Background: a grab's turning gear runs in grease inside a round steel skirt on a flat deck. The drive pinion stands partly outside that skirt and needs a cover of its own.

Requirements, from the pinion's axis at the deck's top face:
- The pinion is 66.4 mm across its teeth; with its screw it stands 30.4 mm high.
- The skirt's axis is 148 mm behind. Its outside radius is 132 mm and its height 38 mm. A window in it, 27° wide and 31.5 mm high, lets the gears mesh.
- The head turns over the cover, 40 mm above the deck.
- The deck is 20 mm thick, may be tapped, and reaches 62 mm in front of the axis. The motor's mounting already takes up a 72 mm bore round the axis and two M12 threads right through the deck, 53.2 mm to the left and right of the axis.
- Grease stays in; water and grit stay out. Falling rubble may strike the cover.
- The deck and skirt are weldable steel.
- Yearly need: 150.

The cover must close on two surfaces at once, a flat deck and a round skirt. At 150 a year it is milled from a block of S355 in two set-ups, which needs no form tool, and welded to the skirt.

The pocket has a 37 mm radius, 3.8 mm clear of the teeth, and is 32 mm deep, 1.6 mm above the screw. Where it opens into the skirt it is about as wide as the window, so no ledge stands in the gears' way. The back is cut to the skirt's 132 mm radius for a close weld. That weld is run tight all round, and the foot of cover and skirt is bedded on the deck in flange sealant, since bare steel faces would let grease out and water in.

The wall is 6 mm and the lid 3 mm. The total height of 35 mm leaves 5 mm under the turning head.

Two ears, 10 mm high with 6.6 mm holes, take M6 screws into the deck. Low ears keep the screw heads well below the head.

The part in build123d (millimetres):

```python
"""Pinion cap."""

from math import asin, atan2, cos, degrees, hypot, radians, sin
from build123d import *

def polar(radius, angle, z=0):
    return Vector(radius * cos(radians(angle)), radius * sin(radians(angle)), z)


UP = (0, 0, 1)
EDGE_R = 3
MODULE = 4
PINION_TEETH = 14
RING_TEETH = 60
MOTOR_Y = -MODULE * (PINION_TEETH + RING_TEETH) / 2
SKIRT_R = 127
SKIRT_T = 5
SKIRT_OUT = SKIRT_R + SKIRT_T
CAP_R, CAP_WALL, CAP_H, CAP_LID, CAP_EAR, CAP_EAR_R, CAP_EAR_H = 43, 6, 35, 3, (51, 14), 7, 10
CAP_EARS = [(-CAP_EAR[0], CAP_EAR[1]), CAP_EAR]
STANDING = (Align.CENTER, Align.CENTER, Align.MIN)


def outline(circles):
    """Tangents and arcs, anticlockwise round circles (x, y, radius); radius 0 is a corner, a negative one a hollow."""
    tangents = []
    for (x0, y0, r0), (x1, y1, r1) in zip(circles, circles[1:] + circles[:1]):
        heading = degrees(atan2(y1 - y0, x1 - x0) - asin((r1 - r0) / hypot(x1 - x0, y1 - y0)))
        tangents.append((Vector(x0, y0) + polar(r0, heading - 90), Vector(x1, y1) + polar(r1, heading - 90)))
    with BuildSketch(mode=Mode.PRIVATE) as sketch:
        with BuildLine():
            for (start, end), (onward, _) in zip(tangents, tangents[1:] + tangents[:1]):
                Line(start, end)
                if (onward - end).length > 1e-6:
                    TangentArc(end, onward, tangent=end - start)
        make_face()
    return sketch.sketch


def pierce(places, d):
    with Locations(*[tuple(p) for p in places]):
        Hole(d / 2)


def cap_plan(ears):
    with BuildSketch(mode=Mode.PRIVATE) as sketch:
        if ears:
            add(outline([(0, 0, CAP_R), (*CAP_EARS[1], CAP_EAR_R), (0, 0, CAP_R), (*CAP_EARS[0], CAP_EAR_R)]))
        else:
            Circle(CAP_R)
        with Locations((0, -MOTOR_Y)):
            Circle(SKIRT_OUT, mode=Mode.SUBTRACT)
    return sketch.sketch


with BuildPart() as piece:
    Cylinder(CAP_R, CAP_H, align=STANDING)
    fillet(piece.edges().sort_by(Axis.Z)[-1], EDGE_R)
    extrude(cap_plan(ears=False), CAP_H, dir=UP, mode=Mode.INTERSECT)
    extrude(cap_plan(ears=True), CAP_EAR_H, dir=UP)
    Cylinder(CAP_R - CAP_WALL, CAP_H - CAP_LID, align=STANDING, mode=Mode.SUBTRACT)
    pierce(CAP_EARS, 6.6)

result = piece.part
```
